We need a spacer post for a small quadcopter's frame. It holds two flat parts exactly 22 mm apart: deck and roof plate at the tail, or the two side walls of the camera cage.

An M3 screw comes in from each end and reaches 4.2 to 5.5 mm into the post. Soft mouldings are pushed over its middle and must grip it; they will be bored 0.25 mm under whatever diameter you choose, and have room for a post of 5.5 mm at most.

Worst load: the 1 kg payload at full thrust, 47 N along the post, taken as if one post carried it all. Every gram counts, and wet grass must not corrode it. Five go into each aircraft, so 7,500 a year.

With screws at both ends and a round seat for the mouldings, this is a lathe part. I turn it from 7075-T6 bar and anodise it. That gives strong threads at about 0.6 g a piece.

The diameter is 4.6 mm. It leaves 0.8 mm of wall round an M3 thread and stays well inside the 5.5 mm allowed. At the threaded end the section is π/4 × (4.6² − 3²) = 9.5 mm², so 47 N makes only 5 MPa.

Each thread is 6.5 mm deep, 1 mm more than the longest screw reaches, so no screw bottoms before it clamps. The 2.5 mm core hole runs right through, which saves weight and lets chips and anodising liquid out. Both ends have a 0.2 mm chamfer, so the soft mouldings slide on without being cut.

CAD program (CadQuery, mm):

```python
"""Thin standoff."""

import cadquery as cq

STANDOFF_L = 22
THIN_POST_D = 4.6
POST_THREAD_L = 6.5

result = (
    cq.Workplane("XY")
    .circle(THIN_POST_D / 2)
    .extrude(STANDOFF_L)
    .faces("<Z or >Z")
    .edges()
    .chamfer(0.2)
    .faces(">Z")
    .workplane()
    .hole(2 * 1.25)
    .faces(">Z")
    .workplane()
    .hole(2 * 1.5, POST_THREAD_L)
    .faces("<Z")
    .workplane()
    .hole(2 * 1.5, POST_THREAD_L)
)
```
